Behind the number plate of a small van, a thin plastic bumper needs firm backing. Design the steelwork that ties it to the frame. The datum is the bumper's inner face on the van's centre line, at the height of the frame beam's underside.

- The frame beam is steel box tube lying across the van. Its underside is at height 0, from 100 to 150 mm behind the bumper's inner face.
- Four M5 screws come through plate and bumper, at 150 mm either side of centre and at 20 and 102 mm below the datum. They reach 5 mm past the bumper's inner face, and no one can hold a nut behind.
- Someone may lean on the plate with 500 N.
- Spray and road salt.
- 600 a year, two on each van.

The screws need threads in an upright face, and the beam offers a level one, so an angle joins the two. It is S235, 5 mm thick, laser-cut and bent once. The 5 mm takes the M5 threads directly, and matches the screws' reach.

The level leg is 150 mm long, so it covers the beam's full 50 mm width, where it is welded. The upright leg hangs 122 mm down and leaves 20 mm below the lower threads. At 350 mm wide, the bracket reaches 25 mm past the screws on each side.

With 500 N at the lower screws, the moment near the bend is about 500 × 92 = 46,000 Nmm. The section modulus is 350 × 5²/6 = 1,458 mm³, so the stress is 32 MPa. Stiffness and thread depth set the thickness, not strength. The threads are drilled and tapped before welding, and the bracket is coated with the frame. Plugs keep the coating out of the threads, and grease on the screws keeps salt from the bare steel there.

CAD program (build123d, mm):

```python
"""Bumper bracket."""

import math
from build123d import *

RAIL_Z = 470
BRACKET_T = 5
PLATE_Z = 410
PLATE_SCREWS = [(y, z) for y in (-150, 150) for z in (-42, 40)]
ADD = Mode.ADD
CUT = Mode.SUBTRACT


def sin(degrees):
    return math.sin(math.radians(degrees))


def tan(degrees):
    return math.tan(math.radians(degrees))


def joined(arcs):
    """The face inside a round of corners (one point) and arcs (three points), with straight lines between them."""
    edges = []
    for arc, after in zip(arcs, arcs[1:] + arcs[:1]):
        if len(arc) == 3:
            edges.append(Edge.make_three_point_arc(*arc))
        if (Vector(after[0]) - Vector(arc[-1])).length > 1e-6:
            edges.append(Edge.make_line(arc[-1], after[0]))
    face = Face(Wire(edges))
    return face if face.normal_at().Z > 0 else -face


def outline(*corners):
    """A face through corners (x, y); a third number is that corner's radius."""
    points, arcs = [Vector(c[0], c[1]) for c in corners], []
    for k, (corner, p) in enumerate(zip(corners, points)):
        if len(corner) < 3 or not corner[2]:
            arcs.append([p])
            continue
        a, b = (points[k - 1] - p).normalized(), (points[(k + 1) % len(points)] - p).normalized()
        half = a.get_angle(b) / 2
        reach = corner[2] / tan(half)
        arcs.append([p + a * reach, p + (a + b).normalized() * (corner[2] / sin(half) - corner[2]), p + b * reach])
    return joined(arcs)


def disc(d, x=0, y=0):
    return Face(Wire.make_circle(d / 2, Plane((x, y, 0))))


def inset(corners, by):
    """The corners of an anticlockwise outline, with every side moved inward."""
    out = []
    for before, corner, after in zip(corners[-1:] + corners[:-1], corners, corners[1:] + corners[:1]):
        p = Vector(corner[:2])
        a, b = (Vector(0, 0, 1).cross(d.normalized()) for d in (p - Vector(before[:2]), Vector(after[:2]) - p))
        q = p + (a + b) * (by / (1 + a.dot(b)))
        out.append((q.X, q.Y, *[r - by for r in corner[2:]]))
    return out


def strip(t, *path, r=None):
    """The section of sheet bent along a path, with the metal on its left and inside radii r, or of one thickness."""
    r = r or t
    other = inset([*path, (1e4, 1e4)], t)[:-1]
    for k, j in ((0, 1), (-1, -2)):
        along = (Vector(path[j]) - Vector(path[k])).normalized() * (1 if k == 0 else -1)
        other[k] = (path[k][0] - along.Y * t, path[k][1] + along.X * t)
    left = [None, *[(Vector(b) - Vector(a)).cross(Vector(c) - Vector(b)).Z > 0 for a, b, c in zip(path, path[1:], path[2:])], None]
    near = [(*p, {None: 0, True: r + t, False: r}[turn]) for p, turn in zip(path, left)]
    far = [(*p, {None: 0, True: r, False: r + t}[turn]) for p, turn in zip(other, left)]
    return outline(*near, *far[::-1])


def across(axis, at):
    """The sketch plane across an axis: (y, z) for x, (x, z) for y, (x, y) for z."""
    return {"x": Plane.YZ.offset(at), "y": Plane.XZ.offset(-at), "z": Plane.XY.offset(at)}[axis]


def slab(face, axis, a, b, mode=ADD):
    """Extrudes a sketch along an axis from a to b."""
    extrude(across(axis, a) * face, amount=b - a, dir={"x": (1, 0, 0), "y": (0, 1, 0), "z": (0, 0, 1)}[axis], mode=mode)


def rod(d, axis, a, b, *centres, mode=ADD):
    for centre in centres or [(0, 0)]:
        slab(disc(d, *centre), axis, a, b, mode)


def holes(d, axis, a, b, *centres):
    rod(d, axis, a, b, *centres, mode=CUT)


with BuildPart() as bracket:
    slab(strip(BRACKET_T, (0, PLATE_Z - 62 - RAIL_Z), (0, 0), (-150, 0)), "y", -175, 175)
    holes(5, "x", -BRACKET_T, 0, *[(y, PLATE_Z + z - RAIL_Z) for y, z in PLATE_SCREWS])

result = bracket.part
```
